Inside a robot's elbow, a ball bearing carries a hollow shaft through an aluminium wall. Something must keep its outer ring in its seat. Distances count from the wall's face.

- Bearing: outer ring 47 mm outside and 39 mm inside, flush with the face, a sliding fit in its seat.
- The wall has a flat 84 mm across round the bearing, and can be threaded 8 mm deep.
- A gear on the shaft, 58 mm across its tips, turns 4 mm from the face. Its 42 mm hub reaches to 1 mm from the face.
- A pinion, 36 mm across its tips, turns in the same plane as the gear, on an axis 45 mm above the shaft's.
- Both gears are 9 mm wide.
- Axial push: up to 100 N, in grease.
- Needed: 200 a year.

There are only 4 mm between wall and gears, so a flat ring is the natural shape. I laser-cut it from 3 mm S235, which leaves 1 mm to the gear faces.

The bore has to pass the turning hub and still catch the bearing. At 44 mm it clears the hub by 1 mm all round and covers 1.5 mm of the outer ring. It stays well outside the inner ring.

The ring is 80 mm across, inside the wall's flat. Three M4 screws on a 70 mm circle hold it. Their heads stand up into the plane of the gears, so their places matter. On this circle they clear the gear's tips by 2.5 mm. With one screw straight below the shaft, the other two lie to either side of the pinion, about 19 mm clear of its tips. Three screws share 100 N, so strength decides nothing here.

The part in CadQuery (millimetres):

```python
"""Bearing retainer."""

import cadquery as cq

CLEAR = {3: 3.4, 4: 4.5, 5: 5.5, 6: 6.6, 8: 9, 10: 11, 12: 13.5, 20: 22, 25: 25.5}

RETAINER_D, RETAINER_BORE, RETAINER_T = 80, 44, 3  # holds the roll shaft's bearing
RETAINER_SCREWS = 70, 3, 30  # pitch circle, count, start angle

d = RETAINER_D
bore_d = RETAINER_BORE
t = RETAINER_T
pitch_d, count, start = RETAINER_SCREWS

result = (
    cq.Workplane("XY")
    .circle(d / 2)
    .circle(bore_d / 2)
    .extrude(t)
    .faces(">Z")
    .workplane(origin=(0, 0, t))
    .polarArray(pitch_d / 2, start, 360, count)
    .hole(CLEAR[4])
)
```
